- Side plate of a folding wheelchair seat for a 100 kg user; two a chair, 600 a year.
- Datum: rear hinge, with the seat level; x forwards, z up.
- Hinge: 12 mm pin in a flanged bush, 14 mm outside.
- Five 50 mm webbing straps carry a 50 mm cushion. They wrap round the plate's upper edge at x 117, 169, 252, 345 and 401. Each pulls inwards with about 380 N and down with 100 N.
- The cushion's top should lie about level with the hinge.
- Cross members between the plates: M6 screws at x 74, 210 and 450, z −60. The middle one also has a 4 mm dowel at z −71.
- Support link: M8 shoulder screw into the plate at (297, −60), with 10 mm of relief and thread.
- Wiped wet.

The cushion is 50 mm thick and should end about level with the hinge, so the plate drops from the hinge to a straight run 60 mm lower. I laser it from 10 mm 6061, which also gives the support link's M8 screw its full 10 mm. Being flat, it turns over for the other side.

The run is 34 mm high. Three slots, 14 mm high, leave a 10 mm rail above and below, and the straps wrap round the upper one. The slots hold two, one and two straps, and the solid lands between them carry the middle cross member and the link. The longest slot is 122 mm. Two straps there pull the 10 × 10 mm rail inwards with 760 N, which bends it between its lands at about 50 MPa. The link doesn't hold its land sideways, so the plate also bends as a whole over the 240 mm between the middle and front cross members. Three straps pull there with 1140 N. Taken as hinged at both ends, the plate sees 40 Nm, which is 120 MPa in the two rails. Together that makes some 170 MPa, and 6061 in temper T6 yields at 240 MPa, so it holds.

A further slot lightens the sloping part. The hinge bore is reamed for the bush and the 4 mm hole for its dowel. Tumbling breaks the edges, which spares the webbing, and the plate is anodised.

The part in OpenSCAD (millimetres):

```openscad
// Seat plate, drawn flat from the rear hinge: x forwards, y up (the brief's z), z through the thickness.

$fn = 96;

CLEAR_6 = 6.6;
PLATE = 10;
EDGE = 0.5;
BUSH_D = 14;
STRAP_RAIL = 10;
SLOT_R = 6;
SEAT_DROP = -60;
SEAT_PLATE_W = 34;
SEAT_BARS = [74, 450];
SEAT_PIN = 297;
SEAT_SLOTS = [[86, 200], [220, 284], [312, 434]];
BOW_X = 210;
BOW_DOWEL_D = 4;
BOW_DOWEL_DROP = 11;
eps = 0.01;

w = SEAT_PLATE_W / 2;
knee = [SEAT_BARS[0], SEAT_DROP];
front = [SEAT_BARS[1], SEAT_DROP];
way = atan2(knee[1], knee[0]);

function polar(length, angle, start = [0, 0]) =
    start + length * [cos(angle), sin(angle)];

function arc(r, centre, from, to, steps = 24) =
    [for (i = [0 : steps]) polar(r, from + (to - from) * i / steps, centre)];

// Centre of a bend at the knee, this far above the middle line of the bar.
function bend_centre(rise) = knee + rise * [tan(-way / 2), 1];

module slot(a, b, width) {
    hull()
        for (spot = [a, b])
            translate(spot) circle(d = width);
}

module holes(d, spots) {
    for (spot = spots)
        translate(spot) circle(d = d);
}

module rounded_rectangle(size, r) {
    offset(r = r) offset(delta = -r) square(size, center = true);
}

module outline() {
    polygon(concat(
        [polar(w, way - 90)],
        arc(30, bend_centre(30 - w), way - 90, -90),
        [front - [0, w], front + [0, w]],
        arc(12, bend_centre(12 + w), -90, way - 90),
        [polar(w, way + 90)]
    ));
    rotate(way) circle(w);
    translate(front) circle(w);
}

module profile() {
    difference() {
        outline();
        slot(polar(28, way), polar(72, way), 14);
        for (s = SEAT_SLOTS)
            translate([(s[0] + s[1]) / 2, SEAT_DROP])
                rounded_rectangle([s[1] - s[0], SEAT_PLATE_W - 2 * STRAP_RAIL], SLOT_R);
        holes(BUSH_D, [[0, 0]]);
        holes(CLEAR_6, [for (x = concat(SEAT_BARS, [BOW_X])) [x, SEAT_DROP]]);
        holes(8, [[SEAT_PIN, SEAT_DROP]]);
        holes(BOW_DOWEL_D, [[BOW_X, SEAT_DROP - BOW_DOWEL_DROP]]);
    }
}

// Chamfers on both mouths of the bush's bore.
module bush_mouths() {
    inner = BUSH_D / 2 - eps;
    outer = BUSH_D / 2 + EDGE + eps;
    translate([0, 0, -eps])
        cylinder(h = EDGE + 2 * eps, r1 = outer, r2 = inner);
    translate([0, 0, PLATE - EDGE - eps])
        cylinder(h = EDGE + 2 * eps, r1 = inner, r2 = outer);
}

module seat_plate() {
    difference() {
        linear_extrude(PLATE) profile();
        bush_mouths();
    }
}

seat_plate();
```
